Product carriers stop on a belt up to 10 mm from their right place, and an air cylinder must push each one true before a pick-up head comes down. A carrier is 60 mm wide and 30 high, with 8 mm corner radii; a guide backs its far end. The cylinder lies across the belt, with its rod 20.2 mm above the belt's surface. The rod ends in an M8 stud 14 mm long and is free to turn. Drawn back, its shoulder is 46 mm from the carrier's end; it moves out up to 25 mm with 140 N and should meet the carrier at about 23. Between them stands a fence whose top is 12 mm above the belt and runs from 1 to 24 mm from the end of a carrier that is against the guide. Carriers must pass freely when the rod is back. 20 a year.

Two slopes that close on the carrier's round corners centre it with one push. The fork is laser-cut from 12.7 mm 6061-T6 plate, 100 x 41 mm, and tapped for the rod.

The notch has 45 degree flanks, about 87 mm wide at the mouth and 45 at the floor. The mouth catches a carrier about 13 mm off, more than the 10 asked for. When the carrier is centred, its end is still 3 mm from the notch's floor, so the flanks do the locating and also press it to the guide.

The back is 20 mm deep, which takes the whole M8 stud. Drawn back, the tips stand 5 mm clear of a carrier against the guide, and 4 mm clear of one that runs along the fence.

The plate's thickness stops the rod from turning: centred on the rod, its underside runs 1.85 mm above the fence, and a twist of about 2 degrees brings it down on the fence. No separate guide is needed. Plate of 15.88 mm would run only 0.3 mm above the fence: stock plate can be about 0.6 mm over size, which lowers the underside by 0.3 mm and closes that gap, and the cylinder's own height varies too. With 12.7 mm, over-size plate still leaves about 1.5 mm for the cylinder, so it needs no shims. The M8 thread keeps 2.35 mm of metal above and below it.

The part in build123d (millimetres):

```python
"""Centring fork. Its two slopes take a carrier by its round corners from 13 off, centre it under the head, and press it to the guide."""

import math
from build123d import *

Y = Vector(0, 1, 0)
UP = (Align.CENTER, Align.CENTER, Align.MIN)


def boss(points, way, d, length, mode=Mode.ADD):
    """Cylinders that start at the points and run that way."""
    with Locations(*[Plane(p, z_dir=way) for p in points]):
        Cylinder(d / 2, length, align=UP, mode=mode)


def holes(points, way, d, depth):
    """Holes that enter at the points and run that way. A hole at a thread's major diameter is tapped."""
    boss(points, way, d, depth, Mode.SUBTRACT)


def mirrored(half):
    """The whole outline of a section that is symmetric about its second axis."""
    return half + [(-u, v) for u, v in reversed(half) if u]


CARRIER = (60, 176, 30)
CARRIER_R = 8
FORK_W, FORK_T, FORK_BACK, FORK_ROOM, FORK_REACH = 100, 12.7, 20, 3, 18  # its thickness leaves 1.85 over the fence; its back and its notch's floor before the carrier's end; its tips past it

flank = CARRIER[0] / 2 - CARRIER_R * (2 - math.sqrt(2))  # where a slope passes the carrier's end
tips = FORK_BACK + FORK_ROOM + FORK_REACH
with BuildPart() as fork:
    with BuildSketch() as outline:
        Polygon(*mirrored([(FORK_W / 2, 0), (FORK_W / 2, tips), (flank + FORK_REACH, tips), (flank - FORK_ROOM, FORK_BACK)]), align=None)
        fillet(outline.vertices(), 2)
    extrude(amount=FORK_T / 2, both=True)
    holes([(0, 0, 0)], Y, 8, FORK_BACK)

result = fork.part
```
